Where two links of a robot arm meet, a rubber band on one link wipes the other to keep out rain and dust; this ring is the surface that it wipes. It sits at the end of an aluminium housing of 174 mm diameter, on a step of 169 mm diameter and 3 mm height that is open toward the next link, 1 mm away. The band's lip is 172.3 mm in diameter when free and laps 1.5 mm over the ring. The joint turns at up to 120°/s, often back and forth, with no grease. The need is 120 a year.

Dry rubber on painted or bare aluminium would drag and wear, so the ring is PTFE, which slides without grease. At 120°/s the surface moves at only 0.18 m/s.

It fills the step's 3 mm height. The outside is 172.8 mm, which stretches the lip by 0.25 mm on the radius: enough to close the gap with light friction, and still below the housing's own surface.

The bore is 168.91 mm, 0.09 mm under the step, so the ring presses on and stays there during assembly. PTFE grows more than aluminium when warm, and a few degrees use up that grip. This does no harm: the housing's shoulder and the next link keep the ring captive, with 1 mm of end play at most.

A thin plain ring with one small lead-in is quickly turned from PTFE tube and parted off.

CAD program (build123d, mm):

```python
"""Wear ring L."""

import math
from build123d import *

CLEAR = {3: 3.4, 4: 4.5, 5: 5.5, 6: 6.6, 8: 9, 10: 11, 12: 13.5, 16: 17.5}
SUNK_HEAD = {3: 6.72, 4: 8.96, 5: 11.2}
BEARINGS = {"6701": (12, 18, 4), "ET2418": (18, 24, 4), "6803": (17, 26, 5), "6805": (25, 37, 7), "6205": (25, 52, 15)}  # bore, outside, width
DRILL_POINT = 118
LEAD = 0.5  # lead-in chamfer of bores and spigots
JOINT_GAP = 1
RING_LAND = 0.5
WEAR_WIDTH, WEAR_DEPTH, WEAR_TIGHT = 3, 2.5, 0.045
WAVE_SPRING = 1.5
ENCODER_GAP = 1.4
HUB_REACH = 2.5
HUB_PLAY = 0.8
TUBE_WALL = 5
STANDOFF = 7


class JointSize:
    """One size of joint module. Its z runs along the axis from the seam, the output on the plus side."""

    def __init__(self, **sizes):
        vars(self).update(sizes)
        self.land = self.radius - RING_LAND
        self.ring = round(SUNK_HEAD[self.radial] + 3)
        self.radial_seat = self.flange + round(1.2 * self.radial)
        self.register = round(self.fixed_circle - CLEAR[self.fixed_screw[0]] / 2 - 1.5)
        self.journal, self.seat, self.race = BEARINGS[self.ball][0] / 2, BEARINGS[self.ball][1] / 2, BEARINGS[self.ball][2]
        self.z_spline = -self.spline
        self.z_roller = self.z_spline - self.roller
        self.z_brim = self.z_roller - self.brim
        self.z_shoulder = self.z_brim - self.collar
        self.z_plate = self.z_brim - self.plate
        self.z_stack = self.z_plate - 1.5 - self.coil
        self.z_floor = self.z_stack - self.stack - self.coil - 2
        self.z_spring = self.z_floor - self.race - WAVE_SPRING
        self.z_back = self.z_spring - 1.5
        self.z_brake = self.z_back - self.brake_length
        self.z_hub = self.z_brake - HUB_REACH
        self.z_tail = self.z_hub + BEARINGS[self.steady][2] + self.rib + HUB_PLAY
        self.z_board = self.z_brake - STANDOFF
        self.z_magnet = self.z_board + ENCODER_GAP
        self.can = self.stator + 3.5
        self.tube_seat = self.land - TUBE_WALL + 0.5


LARGE = JointSize(tag="L", gear=40, radius=87, wall=6, bore=82, fixed_circle=76.5, fixed_screw=(6, 55), fixed_count=12, out_circle=59.5, out_screw=(8, 45),
                   flange=67.5, flange_height=16, web=9, radial=5, radial_length=16, radial_count=12, pin=(8, 28, 12), pinned=(0, 2, 4, 6, 9), pitch=51, spline=17, roller=30, brim=4, collar=10, plate=5,
                   stator=60, rotor=44, drum=24, stack=32, coil=6, ball="6805", tight=0.02, fittings="large", hollow=9.5, tube=9, steady="ET2418", rib=0.8, hub=12, seal=5, brake=47, brake_length=19, disc_hub=9, brake_screw=(4, 16),
                   board=42, board_circle=37.5, tracks=((15.3, 11.7), (26.1, 22.5)), spigot=24, tube_leg=89, ledge=14, rated=345, peak=738, speed=120, harness=5.5, socket=33, terminal=(7.2, 2.4), peg=(36.3, 2.35, 3))


def polar(radius, angle, z=0):
    return radius * math.cos(math.radians(angle)), radius * math.sin(math.radians(angle)), z


def outline(points, plane=Plane.XY):
    """A face through the corners (u, v); a third number rounds that corner."""
    with BuildSketch() as sketch:
        Polygon(*[p[:2] for p in points], align=None)
        for u, v, radius in (p for p in points if len(p) == 3):
            fillet(sketch.vertices().sort_by_distance((u, v, 0))[0], radius)
    face = sketch.face()
    return plane * (face if face.normal_at().Z > 0 else -face)


def broken(points):
    """A turned profile (r, z); a third number chamfers that corner."""
    out = []
    for k, p in enumerate(points):
        if len(p) == 2:
            out.append(p)
            continue
        for q in (points[k - 1], points[(k + 1) % len(points)]):
            f = p[2] / math.dist(p[:2], q[:2])
            out.append((p[0] + (q[0] - p[0]) * f, p[1] + (q[1] - p[1]) * f))
    return out


def half_section(points):
    return outline(broken(points), Plane.XZ)


def hole_profile(h):
    r, mouth, lift = h.d / 2, (h.tap or h.d) / 2, 0.2
    start = [(h.pocket[0] / 2, -lift), (h.pocket[0] / 2, h.pocket[1]), (mouth, h.pocket[1])] if h.pocket else [(h.sink / 2 + lift, -lift), (mouth, h.sink / 2 - mouth)] if h.sink else [(mouth, -lift)]
    wall = [(mouth, h.thread), (r, h.thread), (r, h.depth)] if h.tap and h.blind else [(mouth, h.depth)]
    return [(0, -lift), *start, *wall, (0, h.depth + h.blind * r / math.tan(math.radians(DRILL_POINT / 2)))]


def drill(holes):
    """Takes the holes out of the piece in hand."""
    if holes:
        tools = [Solid.revolve(Face(Wire.make_polygon([polar(r, 40, z) for r, z in hole_profile(h)])), 360, Axis.Z) for h in holes]
        add([tool.moved(Location(Plane(h.at, z_dir=h.way))) for tool, h in zip(tools, holes)], mode=Mode.SUBTRACT)


def wear_ring_profile(j):
    """Once the seam is closed it is captive between its shoulder and the next link."""
    return [(j.radius - WEAR_DEPTH - WEAR_TIGHT, -JOINT_GAP - WEAR_WIDTH, LEAD), (j.land - 0.1, -JOINT_GAP - WEAR_WIDTH), (j.land - 0.1, -JOINT_GAP), (j.radius - WEAR_DEPTH - WEAR_TIGHT, -JOINT_GAP)]


j = LARGE
profile = wear_ring_profile(j)
holes = ()

with BuildPart() as piece:
    revolve(half_section(profile), Axis.Z)
    drill(holes)

result = piece.part
```
